When a key is copied, a feeler follows the original while a cutter beside it mills the blank. Design the feeler.

1. The cutter's tip is 2.5 mm in diameter; the feeler must trace the same width.
2. It fits a reamed 6 mm socket, 13.5 mm deep, and is held by an M4 set screw 9 mm above the socket's mouth. Its tip must stand 27 mm below the mouth.
3. Stops beside the key rise 3.5 mm above the face on which the key lies. The feeler may come down to 0.5 mm above that face.
4. Worst loads at the tip: 230 N sideways if the key is pushed hard against it, and 1,660 N endways if the operator pulls too hard.
5. It rubs on brass, nickel silver and steel keys all day.

The machines need 1,500 a year.

Wear at a small tip decides the material: O1 tool steel, turned and then hardened.

The tip is a 2.5 mm cylinder with a flat end, equal to the cutter, so the copy gets the original's width. It stays slim for 6 mm, enough to pass the 3.5 mm stops at full depth, and then widens over 2 mm into the shank. I keep the slim part short because it bends: 230 N × 6 mm over π × 2.5³ / 32 gives about 900 MPa. The endways load gives 1,660 / 4.9 = 339 MPa. Hardened O1 carries both.

The shank is 5.99 mm for the reamed 6 mm socket. The total length is 40 mm: 27 mm outside and 13 mm inside, so the end stays 0.5 mm short of the socket's bottom. A small chamfer leads it in. The set screw bears on the plain shank. Endways only its grip holds, so the overload may push the stylus up to the socket's bottom.

CAD program (FreeCAD, mm):

```python
"""Stylus, tip down: Z = 0 is the tip's flat end, and the socket's mouth is at Z = 27."""

import FreeCAD as App
import Part
from FreeCAD import Vector

SHANK_D = 6  # the sockets take the standard 6 mm shank of key cutters and tracers
SOCKET_L = 13.5
TOOL_OUT = 27


def revolved(profile):
    """Revolves corners (diameter, z) about Z."""
    ends = [(0, z) for d, z in (profile[-1], profile[0]) if d]
    points = [Vector(x, 0, z) for x, z in [(d / 2, z) for d, z in profile] + ends]
    face = Part.Face(Part.makePolygon(points + points[:1]))
    return face.revolve(Vector(0, 0, 0), Vector(0, 0, 1), 360)


STYLUS_TIP, STYLUS_NECK = 2.5, 8
STYLUS = [
    (STYLUS_TIP, 0),
    (STYLUS_TIP, STYLUS_NECK - 2),
    (SHANK_D - 0.01, STYLUS_NECK),
    (SHANK_D - 0.01, TOOL_OUT + SOCKET_L - 1),
    (SHANK_D - 1, TOOL_OUT + SOCKET_L - 0.5),
]

result = revolved(STYLUS)
Part.show(result)
```
